A shell is needed that spreads the push of a powered leg frame over the wearer's calf.

Work from the calf's axis. The frame's link stands on the outer side. A metal band, 22 mm wide, comes from it and reaches round to the front and rear of the calf. Its hollow face has a radius of 74 mm and its middle lies 9 mm above the shell's. A plastic saddle with the strap's rings lies over the band and stands on the shell with a rib of the same radius. Both are bonded to the shell's outside. Inside goes a 5 mm foam liner, and rubber trim is pushed on all round the rim.

The leg enters from the inner side, where a 50 mm strap closes the gap. At peak knee torque the calf pushes forward or back with 281 N, which the band passes on to the link. The shell should be about 100 mm high with its trim. Skin warmth and sweat. 300 a year.

First, what the shell can't do. If it carried the 281 N round from the side to the front by itself, a 2 mm wall would see 281 × 74 / (93.5 × 2² / 6) ≈ 330 MPa, and ABS bears about 40. The band does that work, so the shell may be thin and slightly springy.

It is a plain part of a cylinder with a 74 mm outer radius, which lies flat against the band and the saddle's rib. That lets me cut a flat blank from 2 mm ABS sheet and form it hot over a mandrel, with no mould.

It wraps 145° to either side of the link, well past the band's ends, and leaves a gap of about 85 mm, less the trim, for the calf. The free ends beyond the band can flex as the leg goes in. The blank is 93.5 mm high, as the trim adds the rest. Corners of 30 mm radius guide the trim and keep points off the skin. There are no holes.

CAD program (build123d, mm):

```python
"""Shank cuff."""

import math
from itertools import pairwise
from build123d import *

CUFF_R = 74
SHELL_T = 2
BEAD_D = 6.5
CUFF_WRAP = 145
SHANK_CUFF = (-153, -119, 100)
SADDLE_HOLE = 12
CUT = Mode.SUBTRACT
BELOW = (Align.CENTER, Align.CENTER, Align.MAX)


def outline(corners, radius=0):
    """A flat shape through corners (x, y) or (x, y, corner radius)."""
    with BuildSketch() as flat:
        Polygon(*[c[:2] for c in corners], align=None)
        for x, y, *own in corners:
            if r := own[0] if own else radius:
                fillet(flat.vertices().sort_by_distance((x, y, 0))[0], r)
    return flat.sketch


def discs(d, *centres):
    with BuildSketch() as flat:
        with Locations(*(centres or [(0, 0)])):
            Circle(d / 2)
    return flat.sketch


def panel(x0, y0, x1, y1, radius=0):
    return outline([(x0, y0), (x1, y0), (x1, y1), (x0, y1)], radius)


def prism(sketch, z0, z1, mode=Mode.ADD, plane=Plane.XY):
    extrude(plane.offset(z0) * sketch, amount=z1 - z0, dir=plane.z_dir, mode=mode)


def facing(point, direction):
    return Plane(origin=point, z_dir=direction).location


def drill(places, d, depth):
    with Locations(*places):
        Cylinder(d / 2, depth, align=BELOW, mode=CUT)


class Course:
    """The middle line of a strap, liner or shell: straights and arcs round wheels (x, y, radius).
    A positive radius turns left; first and last are the degrees wrapped on the end wheels."""

    def __init__(self, wheels, first=0, last=0):
        straights = []
        for (x0, y0, r0), (x1, y1, r1) in pairwise(wheels):
            span = math.hypot(x1 - x0, y1 - y0)
            straights.append((math.atan2(y1 - y0, x1 - x0) - math.asin((r1 - r0) / span), math.sqrt(span**2 - (r1 - r0) ** 2)))
        x, y, r = wheels[0]
        self.heading = (straights[0][0] if straights else math.pi / 2) - math.copysign(1, r) * math.radians(first)
        self.start = (x + r * math.sin(self.heading), y - r * math.cos(self.heading))
        steps = [(abs(r) * math.radians(first), r)]
        for k, (heading, length) in enumerate(straights):
            r = wheels[k + 1][2]
            wrap = (math.copysign(1, r) * (straights[k + 1][0] - heading)) % math.tau if k + 1 < len(straights) else math.radians(last)
            steps += [(length, 0), (abs(r) * wrap, r)]
        if not straights:
            steps = [(abs(r) * math.radians(first + last), r)]
        self.steps = [step for step in steps if step[0] > 0]
        self.length = sum(length for length, _ in self.steps)

    def at(self, s, left=0):
        """The point s along the course and a distance to its left."""
        (x, y), heading = self.start, self.heading
        for k, (length, r) in enumerate(self.steps):
            run = s if k == len(self.steps) - 1 else min(s, length)
            bend = run / r if r else 0
            chord = 2 * r * math.sin(bend / 2) if r else run
            x, y, heading, s = x + chord * math.cos(heading + bend / 2), y + chord * math.sin(heading + bend / 2), heading + bend, s - run
        return x - left * math.sin(heading), y + left * math.cos(heading)

    def band(self, thickness, middle=0):
        """Its plan at a thickness, about a line that lies so far to its left."""
        sides, s = {middle - thickness / 2: [], middle + thickness / 2: []}, 0
        for length, r in self.steps:
            for left, edges in sides.items():
                a, middle, b = (self.at(s + length * f, left) for f in (0, 0.5, 1))
                edges.append(Edge.make_three_point_arc(a, middle, b) if r else Edge.make_line(a, b))
            s += length
        ends = [Edge.make_line(*[self.at(end, left) for left in sides]) for end in (0, s)]
        return Face(Wire([*ends, *[edge for edges in sides.values() for edge in edges]]))

    def laid(self, point, left=0):
        """A point of a flat shape (along the course, up), laid on the course."""
        return Vector(*self.at(point.X, left), point.Y)


def stretches(flat, longest=70):
    """The rim of a flat shape as stretches of seven (point, tangent) each."""
    runs = []
    for edge in flat.faces()[0].outer_wire().order_edges():
        count = math.ceil(edge.length / longest)
        runs += [[(edge.position_at(u), edge.tangent_at(u)) for u in [(n + k / 6) / count for k in range(6)]] for n in range(count)]
    return [run + after[:1] for run, after in zip(runs, runs[1:] + runs[:1])]


def trimmed(course, flat, thickness, middle=0):
    """A wall along a course, cut square to its faces to a flat shape."""
    box = flat.bounding_box()
    with BuildPart() as wall:
        prism(course.band(thickness, middle), box.min.Y - 5, box.max.Y + 5)
    sides = [[Edge.make_spline([course.laid(p, left) for p, _ in stretch], parameters=list(range(7))) for left in (middle + thickness, middle - thickness)] for stretch in stretches(flat)]
    knife = Shell([Face.make_surface_from_curves(*pair) for pair in sides])
    with BuildPart() as piece:
        add(min(wall.part.solid().split(knife, Keep.ALL), key=lambda part: part.bounding_box().size.Z))
        for hole in flat.faces()[0].inner_wires():
            box = hole.bounding_box()
            mouth = course.laid(box.center(), thickness)
            drill([facing(mouth, mouth - course.laid(box.center()))], box.size.X, 2 * thickness)
    return piece.part


def cuff_course(r, spread, wrap, x=0):
    """Round a limb, so many degrees to either side of the link."""
    return Course([(x, y, r) for y in sorted({-spread, spread})], wrap, wrap)


def cuff_blank(height, spread, screws=(), r=CUFF_R - SHELL_T / 2, inset=0):
    """The shell's course and its flat blank. Holes are cut only where screws are given; this cuff has none."""
    course, margin = cuff_course(r, spread, CUFF_WRAP + 4), r * math.radians(4) + inset
    flat = panel(margin, inset - (height - BEAD_D) / 2, course.length - margin, (height - BEAD_D) / 2 - inset, 30 - inset)
    return course, flat - discs(SADDLE_HOLE, *[(course.length / 2 + y, z) for y, z in screws]) if screws else flat


def shank_cuff_flat():
    return cuff_blank(SHANK_CUFF[2], 0)


def point(frame, *xyz):
    return [round(v, 3) for v in (frame * Pos(*xyz)).position]


result = trimmed(*shank_cuff_flat(), SHELL_T)
```
